The fixed centre of a drone's outrunner motor: it joins bearings and stator to the arm. Heights are from the arm's top face, in mm.

- Four M3 screws come up through the arm on a 19 circle, at 45 degrees to the arm, and project 3.
- Two bearings, 5 x 11 x 5, have their lower faces at 1 and 11.5. The lower is pressed in from below. The upper slides in from above, already on its shaft, and is bonded.
- The stator has a bore of 13.04 and is 10 high, with its underside at 5.5. It is bonded on. Its coils hang down to 3.9.
- Three leads, 2.6 thick, leave side by side along the arm, and cooling air must enter from below.
- The bell turns outside 14.2 radius and above 17.5.
- Lift 23 N, which at worst pushes the lower bearing upward; torque 0.5 N m.
- 4,000 a year.

Bearings and stator must share one axis, so this is a turned part, in 7075 aluminium because the tube wall is thin. Between the 13 mm outside and the upper seat, only 1 mm is left.

A step of 9.6 mm bore separates the bearings. The lower one pushes up against it: 23 N on 23 mm² is 1 MPa. The lower seat is 10.99 mm for a press fit. The upper is 11.02 mm, so the bearing slides in without force on its balls and leaves a film for the bond.

A 15 mm collar carries the stator at 5.5 mm. The flange is 26 mm across and 3.5 mm thick, which gives the screws their full 3 mm of thread and stays 0.4 mm below the coils. Four milled notches, cut with an 11 mm circle, admit air. One of them passes the leads, which are 7.8 mm wide together. The notches stay 2.5 mm clear of the tapped holes.

CAD program (OpenSCAD, mm):

```openscad
// Motor base.

$fn = 96;

MOTOR_PCD = 19;
BASE_D = 26;
BASE_T = 3.5;
BASE_NOTCH_R = 13.5;
BASE_NOTCH_D = 11;
COLLAR_D = 15;
TUBE_D = 13;
TUBE_TOP = 16.5;
STEP_D = 9.6;
BEARING_D = 11;
BEARING_W = 5;
BEARING_Z = [1, TUBE_TOP - BEARING_W];
STATOR_Z = 5.5;
BEARING_PRESS = 0.01;
EDGE = 0.3;
UPPER_SEAT_PLAY = 0.02;  // the upper bearing is pressed on the shaft first and slides into the base, so that no press force passes its balls

seat = (BEARING_D - BEARING_PRESS) / 2;
upper = (BEARING_D + UPPER_SEAT_PLAY) / 2;
step = STEP_D / 2;
tube = TUBE_D / 2;
low = BEARING_Z[0] + BEARING_W;
high = BEARING_Z[1];
eps = 0.1;

module base_hole(d) {
    translate([0, 0, -eps])
        cylinder(d = d, h = BASE_T + 2 * eps);
}

difference() {
    rotate_extrude()
        polygon([
            [seat + EDGE, 0],
            [BASE_D / 2, 0],
            [BASE_D / 2, BASE_T - EDGE],
            [BASE_D / 2 - EDGE, BASE_T],
            [COLLAR_D / 2, BASE_T],
            [COLLAR_D / 2, STATOR_Z],
            [tube, STATOR_Z],
            [tube, TUBE_TOP - EDGE],
            [tube - EDGE, TUBE_TOP],
            [upper + EDGE, TUBE_TOP],
            [upper, TUBE_TOP - EDGE],
            [upper, high],
            [step, high],
            [step, low],
            [seat, low],
            [seat, EDGE]
        ]);

    for (a = [0 : 90 : 270]) {
        // cooling air and the leads pass here
        rotate([0, 0, a])
            translate([BASE_NOTCH_R, 0, 0])
                base_hole(BASE_NOTCH_D);

        rotate([0, 0, a + 45])
            translate([MOTOR_PCD / 2, 0, 0])
                base_hole(3);
    }
}
```
